Three short shafts carry the drive round the corners of a robot's wrist to its tool flange; one design should serve all three, 4,500 a year. Datum: the apex of the shaft's mitre gear, z outward.

- Mitre gear: bore 17, z 16 to 38. It must not creep toward the apex, where a crossing shaft ends too; keep 12 mm from it.
- On two of the shafts: ball bearings 6003 (17×35×10) at z 38 and z 72, their outer rings held apart by the shoulders of a fixed sleeve at z 48 and z 72, and a spur gear of bore 17, z 82 to 102.
- On the third: a reducer's input sleeve of bore 17, z 38 to 102.
- Keys 5×3×14, seats 1.9 deep.
- A cover lies at z 107.
- 17 N m peak, to which the drive is limited, at up to 3,560 rpm, in grease.

Both stacks fill the same length, z 16 to 102, so one shaft can indeed do for all three places.

It is Ø17 throughout, ground to 17.01 so that the bearings sit firmly, with a Ø20 collar from z 13.5 to 16. The collar stops the mitre gear on the apex side. Everything else goes on from the other end, and a circlip in a groove at z 102 closes the stack. The shaft ends at 105.5, which leaves 1.5 mm to the cover.

The keyseats are milled at z 27 and z 92, in the middle of the mitre gear and of the spur gear. On the third shaft the second key drives the reducer's sleeve.

Torsion is low: 17 N m in Ø17 make 18 MPa. The small keys load their seats harder, so I turn it from 42CrMo4.

The model, in build123d:

```python
"""Cross shaft."""

import math
from dataclasses import dataclass
from build123d import *

STOCK = 4  # left on a casting's machined faces
LEAD = 0.8  # lead-in of a bored seat
SEATS = {17: 17.01, 30: 30.01, 45: 45.01, 35: 34.995, 55: 54.995, 62: 61.99, 72: 71.99, 75: 74.995}  # journals m5 and k5, then bores K7
KEYS = {17: (5, 3, 1.9), 22: (6, 4, 2.5), 28: (8, 5, 3.1), 30: (6, 4, 2.5), 45: (6, 4, 2.5)}  # DIN 6885-3: width, height, seat depth; the thin tubes take a small key
WAYS = {"+X": (1, 0, 0), "-X": (-1, 0, 0), "+Y": (0, 1, 0), "-Y": (0, -1, 0), "+Z": (0, 0, 1), "-Z": (0, 0, -1)}
CENTRE = [(0, 0)]


def polar(radius, angle, about=(0, 0)):
    return about[0] + radius * math.cos(math.radians(angle)), about[1] + radius * math.sin(math.radians(angle))


def four(w, h, about=(0, 0)):
    return [(about[0] + i * w / 2, about[1] + j * h / 2) for i, j in ((-1, -1), (1, -1), (1, 1), (-1, 1))]


def seat(side, level, at=(0, 0)):
    """The plane that looks toward side, at that level of its axis; at gives the other two coordinates in their order."""
    origin = list(at)
    origin.insert("XYZ".index(side[1]), level)
    return Plane(tuple(origin), x_dir=(0, 1, 0) if side[1] == "X" else (1, 0, 0), z_dir=WAYS[side])


@dataclass
class Cut:
    """A machined feature: the side it is cut from, the level of its face, and its places on that face."""
    label: str
    side: str
    level: float
    at: list

    def planes(self):
        return [seat(self.side, self.level, p) for p in self.at]


@dataclass
class Facing(Cut):
    size: object  # a diameter, or (width, height) with corners of the cutter's radius
    hole: float = 0
    above: float = STOCK + 1
    cutter: float = 40


@dataclass
class Bore(Cut):
    d: float
    depth: float
    cored: float = 0  # the opening that is there already
    lead: float = LEAD  # 0: a clearance, no fit
    above: float = 0


@dataclass
class Keyseat(Cut):
    width: float
    length: float
    depth: float


@dataclass
class Undercut(Cut):
    """Both inner faces of a fork, cut through the bore in its nearer ear."""
    d: float
    width: float
    cored: float
    through: float


@dataclass
class Groove(Cut):
    """A retaining ring's groove in a bore; it runs from its level toward the mouth."""
    d: float
    width: float


@dataclass
class Turned:
    """A round piece along Z from start: (diameter, z where it ends) outside and inside, and grooves (diameter, from, to)."""
    start: float
    outside: list
    inside: list = ()
    grooves: list = ()
    edge: float = 0.5
    leads: list = ()  # cones that lead a seal's lip on: (z of the edge, depth a side, length)

    @property
    def end(self):
        return self.outside[-1][1]

    def contour(self, inner=False):
        """(radius, z) along one side, with its edges chamfered."""
        steps, out, points, z0 = self.inside if inner else self.outside, -1 if inner else 1, [], self.start
        cones = {z: size for z, *size in self.leads if not inner}
        for k, (d, z1) in enumerate(steps):
            edges = (self.edge * (not 0 <= n < len(steps) or out * (d - steps[n][0]) > 2 * self.edge + 0.5) for n in (k - 1, k + 1))
            first, last = (cones.get(z, (edge, edge)) if edge else (0, 0) for z, edge in zip((z0, z1), edges))
            points += [(d / 2 - out * first[0], z0), (d / 2, z0 + first[1]), (d / 2, z1 - last[1]), (d / 2 - out * last[0], z1)]
            z0 = z1
        return list(dict.fromkeys(points)) or [(0, self.start), (0, self.end)]


def keyseat(shaft, z, length):
    return Keyseat("keyseat", "+X", shaft / 2, [(0, z)], KEYS[shaft][0], length, KEYS[shaft][2])


SMALL_MITRE_FRONT = 16
CROSS_SHAFT = Turned(13.5, [(20, SMALL_MITRE_FRONT), (SEATS[17], 105.5)], grooves=[(16.2, 102, 103.1)])
SMALL_KEY = 14
CROSS_SEATS = [keyseat(17, z, SMALL_KEY) for z in (27, 92)]


def outline(corners, plane=Plane.XY):
    """A face through corners (u, v) or (u, v, radius)."""
    points, runs = [Vector(*c[:2]) for c in corners], []
    for k, (corner, p) in enumerate(zip(corners, points)):
        a, b = (points[k - 1] - p).normalized(), (points[(k + 1) % len(points)] - p).normalized()
        r, half = corner[2] if len(corner) > 2 else 0, math.radians(a.get_angle(b)) / 2
        runs.append([p + a * (r / math.tan(half)), p + (a + b).normalized() * (r / math.sin(half) - r), p + b * (r / math.tan(half))] if r else [p])
    edges = []
    for run, following in zip(runs, runs[1:] + runs[:1]):
        edges += [Edge.make_three_point_arc(*run)] if len(run) > 1 else []
        edges.append(Edge.make_line(run[-1], following[0]))
    return plane.location * Face(Wire(edges))


def across(axis, level):
    """The sketch plane square to an axis, with the other two coordinates in their order."""
    return {"X": Plane.YZ.offset(level), "Y": Plane.XZ.offset(-level), "Z": Plane.XY.offset(level)}[axis]


def oblong(ends, plane=Plane.XY):
    """Two circles (x, radius) and their tangents."""
    (x0, r0), (x1, r1) = ends
    turn = math.degrees(math.acos((r0 - r1) / (x1 - x0)))
    a, b, c, d = polar(r0, turn, (x0, 0)), polar(r0, -turn, (x0, 0)), polar(r1, -turn, (x1, 0)), polar(r1, turn, (x1, 0))
    return plane.location * Face(Wire([Edge.make_three_point_arc(a, (x0 - r0, 0), b), Edge.make_line(b, c), Edge.make_three_point_arc(c, (x1 + r1, 0), d), Edge.make_line(d, a)]))


def disc(d, plane=Plane.XY, hole=0):
    return Face(Wire.make_circle(d / 2, plane), [Wire.make_circle(hole / 2, plane)] if hole else [])


def spin(profile, axis="Z", at=(0, 0), mode=Mode.ADD, start=0, arc=360):
    """Revolves (radius, level, fillet) about an axis through at; the sketch stands at the angle start."""
    on = Plane(seat("+" + axis, 0, at).location * Rot(0, 0, start))
    return revolve(outline(profile, Plane(on.origin, x_dir=on.x_dir, z_dir=-on.y_dir)), Axis(on.origin, on.z_dir), arc, mode=mode)


def pad(corners, axis, start, end, taper=0, mode=Mode.ADD):
    """Extrudes an outline along an axis from one level to another."""
    face, way = outline(corners, across(axis, start)) if isinstance(corners, list) else oblong(corners, across(axis, start)), Vector(WAYS["+-"[end < start] + axis])
    return extrude(face if face.normal_at().dot(way) > 0 else -face, abs(end - start), taper=taper, mode=mode)


def rounds(d, z0, z1, at=CENTRE, hole=0, mode=Mode.ADD):
    """Cylinders or tubes along Z."""
    return extrude([disc(d, seat("+Z", z0, p), hole) for p in at], z1 - z0, dir=(0, 0, 1), mode=mode)


def removed_by(cut):
    """What one cut takes away, below and above its own XY plane."""
    with BuildPart() as tool:
        if isinstance(cut, Facing) and isinstance(cut.size, tuple):
            pad([(*p, cut.cutter / 2 - 0.01) for p in four(*cut.size)], "Z", 0, cut.above)
        elif isinstance(cut, Facing):
            rounds(cut.size, 0, cut.above)
        elif isinstance(cut, Keyseat):
            with BuildSketch(Plane.XY.offset(1)):
                SlotOverall(cut.length, cut.width, rotation=90)
            extrude(amount=-cut.depth - 1)
        elif isinstance(cut, Undercut):
            rounds(cut.d, -cut.width, 0)
        elif isinstance(cut, Groove):
            rounds(cut.d, 0, cut.width)
        elif isinstance(cut, Bore):
            r, top = cut.d / 2, cut.above + 0.5
            mouth = [(r, -cut.lead), (r + cut.lead, 0), (r + cut.lead, top)] if cut.lead > 0.1 else [(r, top)]
            spin([(0, -cut.depth), (r, -cut.depth), *mouth, (0, top)])
        else:
            r, core, (spot, high) = cut.d / 2, cut.drill / 2, cut.spot
            point = core * math.tan(math.radians(90 - cut.tip / 2)) * (cut.drill <= 25)
            mouth = [(r, 0), (spot / 2, 0), (spot / 2, high + 0.5), (0, high + 0.5)] if spot else [(r, 0.5), (0, 0.5)]
            spin(list(dict.fromkeys([(0, -cut.drilled - point), (core, -cut.drilled), (core, -cut.depth), (r, -cut.depth), *mouth])))
    return tool.part


def machine(*cuts):
    for cut in cuts:
        tool = removed_by(cut)
        add([plane.location * tool for plane in cut.planes()], mode=Mode.SUBTRACT)


def turn(shape):
    """Revolves a turned shape, its bores and its grooves."""
    spin([(0, shape.start), *shape.contour(), (0, shape.end)])
    bores, start = [[]], shape.start
    for d, z in shape.inside:
        bores.append([]) if not d else bores[-1].append((d, start, z))
        start = z
    for steps in filter(None, bores):
        z0, z1 = steps[0][1], steps[-1][2]
        wall = Turned(z0, [(0, z1)], [(d, z) for d, _, z in steps], edge=shape.edge).contour(inner=True)
        wall = ([(steps[0][0] / 2, z0)] if z0 > shape.start else wall[:2]) + wall[2:-2] + ([(steps[-1][0] / 2, z1)] if z1 < shape.end else wall[-2:])
        spin([(0, z0), *wall, (0, z1)], mode=Mode.SUBTRACT)
    for d, z0, z1 in shape.grooves:
        rounds(d + 6, z0, z1, hole=d, mode=Mode.SUBTRACT)


def turned_piece(shape, *cuts):
    with BuildPart() as part:
        turn(shape)
        machine(*cuts)
    return part.part


result = turned_piece(CROSS_SHAFT, *CROSS_SEATS)
```
